A loaded suitcase of 14.4 kg is often laid on its side, and four feet there must keep its wall and its edge piping off the floor. Each stands on a formed ABS wall 1.8 mm thick that leans 3 degrees and isn't quite flat, and which may be drilled and reached from inside; at the foot's middle the wall lies 2.8 mm inside the line of the rim, and the piping stands 3.4 mm outside that line. One foot may briefly take the whole weight, 141 N, on hard indoor floors. The yearly need is forty.

To clear the piping, a foot must be taller than 2.8 + 3.4 = 6.2 mm. At 11 mm it leaves almost 5 mm. Of this, 2 mm may wear away before the screws' pilots open; the rest is for uneven floors.

Forty a year suit powder printing in PA12, which is tough and needs no tool. The block is 49 x 24 mm at its base, tapers by 6 degrees and has a 2.5 mm rounded top edge, which rides over floor joints and steps of about 1 mm. A higher sill meets the steep flank and catches, so the case must be lifted over it. A thin flange of 52 x 27 mm finishes it against the wall.

A formed wall would rock a flat base. The foot therefore bears only on a raised pad, 0.8 mm high and 9 mm wide, that runs round both screws. The rest stands clear.

Two 3.5 x 9.5 mm thread-forming screws come from inside, 20 mm apart, so the foot can't turn. Through the 1.8 mm wall they reach 7.7 mm into it; 13 mm screws would come out of its face. Their 2.7 mm pilots are 9 mm deep and leave 2 mm of solid nylon under the worn face. Replace a foot that has worn by 2 mm: at 3.3 mm the steel tips would scratch the floor.

CAD program (build123d, mm):

```python
"""Side foot."""

from build123d import *

UP = (Align.CENTER, Align.CENTER, Align.MIN)
SIDES = (1, -1)
SEAT_PAD_D = 9
SCREW_PILOT = 2.7
FOOT_W = 27
FOOT_L = 52
FOOT_H = 11
FOOT_SCREWS = 10
FOOT_PAD = 0.8
FOOT_HOLES = [Pos(side * FOOT_SCREWS, 0, 0) for side in SIDES]

with BuildPart() as foot:
    with BuildSketch(Plane.XY.offset(FOOT_PAD)):
        RectangleRounded(FOOT_L - 3, FOOT_W - 3, 7)
    extrude(amount=FOOT_H - FOOT_PAD, taper=6)
    fillet(foot.edges().group_by(Axis.Z)[-1], 2.5)
    with BuildSketch(Plane.XY.offset(FOOT_PAD)):
        RectangleRounded(FOOT_L, FOOT_W, 8.5)
    extrude(amount=1.3)
    with BuildSketch():
        SlotCenterToCenter(2 * FOOT_SCREWS, SEAT_PAD_D)
    extrude(amount=FOOT_PAD)
    with Locations(*FOOT_HOLES):
        Cylinder(SCREW_PILOT / 2, FOOT_H - 2, align=UP, mode=Mode.SUBTRACT)

result = foot.part
```
